A mobile robot charges by driving its nose against a dock. This part holds the two live bars on the front panel.

- Datum: pad centre on the panel's outer face, x across, y up, z outward, mm.
- Two copper bars, 72 x 7 x 5, lie level at y = ±11 with their outer faces at z = 8. Each has M3 threads at x = ±20, screwed from behind.
- The panel has an opening 56 x 32 behind the centre, and M3 nuts at (±46, ±24).
- The dock's flat contacts are 50 x 10 and meet the bars' middles; nothing else may touch them.
- 42 V, 5 A, from the dock; away from it, a blocking switch in the battery keeps the battery's voltage off the bars. The contacts press with 20 N in all.
- Rain, sun and knocks from shoes.
- 20 a year.

The bars need an insulator that holds them from behind and takes knocks. PA12 does both, and printing it from powder makes the pockets without a mould, which 20 a year wouldn't pay for.

The body is 124 x 60 x 8 mm with 20 mm corners and a 2 mm round on its front edge. A recess 3 mm deep surrounds the bars, so they stand clear of the floor where the contacts land, while the rim, level with their faces, guards them from the side. Each bar sits 2 mm deep in its own pocket. Its play there, 0.3 mm across and 0.4 mm along, is more than the screws' 0.2 mm in their holes, so a sideways push meets the screws first and the pocket only backs them up. They can take it: the contacts drag with less than 10 N on each bar, under 0.6 MPa on the nylon beside its two screws. Under it 3 mm of nylon remain, enough for 20 N. The bars' edges are 15 mm apart, ample for 42 V even when dirty.

The panel screws' heads sink into 2 mm counterbores, out of the dock's way.

The model, in FreeCAD:

```python
"""Charging pad."""

import FreeCAD as App
import Part
from FreeCAD import Vector

SIDES = (1, -1)  # both ways along an axis
CLEAR = {3: 3.4, 4: 4.5, 5: 5.5, 6: 6.6}  # clearance holes
PAD = (124, 60, 8)
PAD_SCREW = (46, 24)
PAD_RECESS = (78, 40, 3)
BAR, BAR_Z, BAR_SCREW = (72, 7, 5), 11, 20


def corners(x, y):
    return [(sx * x, sy * y) for sy in SIDES for sx in SIDES]


def bores(spots, d, z0, z1):
    """Holes along z, from z0 to z1."""
    return [Part.makeCylinder(d / 2, z1 - z0, Vector(x, y, z0)) for x, y in spots]


def rounded(w, h, radius, depth, z=0):
    box = Part.makeBox(w, h, depth, Vector(-w / 2, -h / 2, z))
    upright = [e for e in box.Edges if abs(e.CenterOfMass.z - z - depth / 2) < 1e-4]
    return box.makeFillet(radius, upright)


floor = PAD[2] - PAD_RECESS[2]
pad = rounded(PAD[0], PAD[1], 20, PAD[2])
pad = pad.makeFillet(2, [e for e in pad.Edges if abs(e.CenterOfMass.z - PAD[2]) < 1e-4])
pad = pad.cut(rounded(*PAD_RECESS[:2], 2, PAD[2], floor))
w, h = BAR[0] + 0.8, BAR[1] + 0.6
for s in SIDES:
    pad = pad.cut(Part.makeBox(w, h, BAR[2], Vector(-w / 2, s * BAR_Z - h / 2, PAD[2] - BAR[2])))
for hole in bores(corners(BAR_SCREW, BAR_Z) + corners(*PAD_SCREW), CLEAR[3], 0, PAD[2]):
    pad = pad.cut(hole)
for hole in bores(corners(*PAD_SCREW), 6.4, PAD[2] - 2, PAD[2]):
    pad = pad.cut(hole)

result = pad
Part.show(result)
```
